- It holds the top edge of a canvas on an easel: presses down on it and keeps it from falling forward.
- Datum: middle of the jaw's top back edge, in the plane on which the canvas leans.
- It hangs on a plate 15 mm thick, whose tongue, 50 mm wide, reaches 20 mm below the datum. Two 3.5 × 35 mm screws come through the tongue from behind, at ±12 mm and 10 mm down.
- Canvases are 18 to 40 mm deep.
- The canvas pushes up with 50 N.
- Indoor use; painters handle it daily.
- 300 a year.

The deepest canvas, 40 mm, sets the main size: a rebate under the jaw is 45 mm deep from the back, followed by a lip 10 mm thick. That makes 55 mm in all. The lip hangs 10 mm over the canvas's front edge, enough to hold it while covering little of the painting.

Above the rebate 20 mm of wood remain, level with the end of the tongue, so the canvas meets one flat face. With 50 N at 40 mm, 25 mm in front of the tongue, bending is 50 × 25 / (120 × 20² / 6) = 0.16 MPa.

The jaw is 120 mm wide and routed from an ash blank. The tongue fits a housing 50.2 mm wide, which leaves 0.2 mm for glue and stops the jaw from twisting. Two 2.5 mm pilots run 21.8 mm forward from the housing. The lower outer corners are rounded to 8 mm for the hand.

CAD program (OpenSCAD, mm):

```openscad
// Jaw.

$fn = 96;

GLUE_GAP = 0.2;  // across the tongue
END_GAP = 1;  // past a screw's tip
CLAMP_SCREW = [3.5, 35];
PILOT_D = [[3, 2], [3.5, 2.5], [4, 2.8], [5, 3.5], [6, 4.5]];
SUNK = 0.8;  // heads lie so far under the tongue's back face
CANVAS_GAP = 45;  // the rebate's depth from the back
LIP_T = 10;  // the lip in front of it
CLAMP_T = 15;
TONGUE_W = 50;
TONGUE_SCREW_X = 12;
JAW_W = 120;
JAW_T = 20;
JAW_H = 30;
JAW_R = 8;
JAW_SCREWS = [for (side = [-1, 1]) [side * TONGUE_SCREW_X, -JAW_T / 2]];  // x, z
eps = 0.01;

// Diameter and depth of the pilot hole for a screw that first passes through so much wood.
function pilot(screw, through) =
    [lookup(screw[0], PILOT_D), screw[1] + SUNK + END_GAP - through];

// rebate for the canvas
module rebate() {
    translate([-JAW_W / 2 - eps, -eps, -JAW_H - eps])
        cube([JAW_W + 2 * eps, CANVAS_GAP + eps, JAW_H - JAW_T + eps]);
}

// housing for the tongue
module housing() {
    width = TONGUE_W + GLUE_GAP;
    translate([-width / 2, -eps, -JAW_T - eps])
        cube([width, CLAMP_T + eps, JAW_T + 2 * eps]);
}

// front view, with the lower corners rounded
module profile() {
    hull() {
        translate([-JAW_W / 2, -JAW_H + JAW_R])
            square([JAW_W, JAW_H - JAW_R]);
        for (side = [-1, 1])
            translate([side * (JAW_W / 2 - JAW_R), -JAW_H + JAW_R])
                circle(r = JAW_R);
    }
}

module pilot_holes() {
    size = pilot(CLAMP_SCREW, CLAMP_T);
    for (p = JAW_SCREWS)
        translate([p[0], CLAMP_T - eps, p[1]])
            rotate([-90, 0, 0])
                cylinder(d = size[0], h = size[1] + eps);
}

module jaw() {
    difference() {
        translate([0, CANVAS_GAP + LIP_T, 0])
            rotate([90, 0, 0])
                linear_extrude(height = CANVAS_GAP + LIP_T)
                    profile();
        rebate();
        housing();
        pilot_holes();
    }
}

jaw();
```
